When power fails in a robot joint, a pin rises in 3.2 ms and must catch this wheel, which sits on a 46 mm sleeve turning at up to 2,020 rpm and is clamped with 232 N between friction washers of 46.6 x 54.6 mm, so that it slips at 4.1 Nm. The pin's 5 mm crown is centred 37 mm from the axis and rises from 1 mm below the wheel's underside to 2 mm above it, while the pin's plunger, 2.5 mm across, stands at 39 mm radius and must never be touched. A catch at full speed is a blow of up to about 1.7 kN, there is no oil, and 8,000 wheels a year are needed.

The pin must get up between two arms. A turn takes 29.7 ms at 2,020 rpm. Four arms leave about 6 ms between passes, after the widths of arm and pin; eight would leave 2.4 ms, less than the pin's 3.2 ms.

The arms are 5 mm wide and end at 37 mm radius, the pin's middle, 0.75 mm clear of the plunger. The wheel is 1.52 mm thick, so the raised pin stands 0.5 mm above it.

The blow comes from the wheel's own mass, as the washers let the rotor slip on. So the wheel is light: a ring 5.2 mm wide, 1 mm larger in radius than the washers. The arms flare into it with 7 mm radii, so the ring springs with them. I expect under 1,200 MPa there, to be tested; hence C45 steel, hardened.

A flat shape of one thickness suits a compound die, which cuts bore and arms in one stroke and keeps them concentric.

CAD program (CadQuery, mm):

```python
"""Large star wheel. At full speed its arms pass the pin 5 ms or more apart, and the pin is fully up in 3.2 ms.
The arms flare into the ring, which springs with them when one strikes the pin."""

import cadquery as cq

LINING_WIDTH = 4
STAR = 1.52
STAR_ARM = 5

bearing = (35, 47, 7)
star_r, arm_fillet = 37, 7
journal_r = bearing[0] / 2
sleeve_r = journal_r + 5.5
hub_r = sleeve_r + 0.3 + LINING_WIDTH

root = hub_r + 1
star = (
    cq.Workplane("XY")
    .circle(root)
    .extrude(STAR)
    .union(cq.Workplane("XY").rect(2 * star_r, STAR_ARM).extrude(STAR))
    .union(cq.Workplane("XY").rect(STAR_ARM, 2 * star_r).extrude(STAR))
)
star = star.edges("|Z").filter(lambda e: e.Center().Length < star_r).fillet(arm_fillet)
star = star.edges("|Z").filter(lambda e: e.Center().Length > star_r).fillet(1.2)

result = (
    star.cut(cq.Workplane("XY").circle(sleeve_r + 0.1).extrude(STAR))
    .rotate((0, 0, 0), (0, 0, 1), 45)
)
```
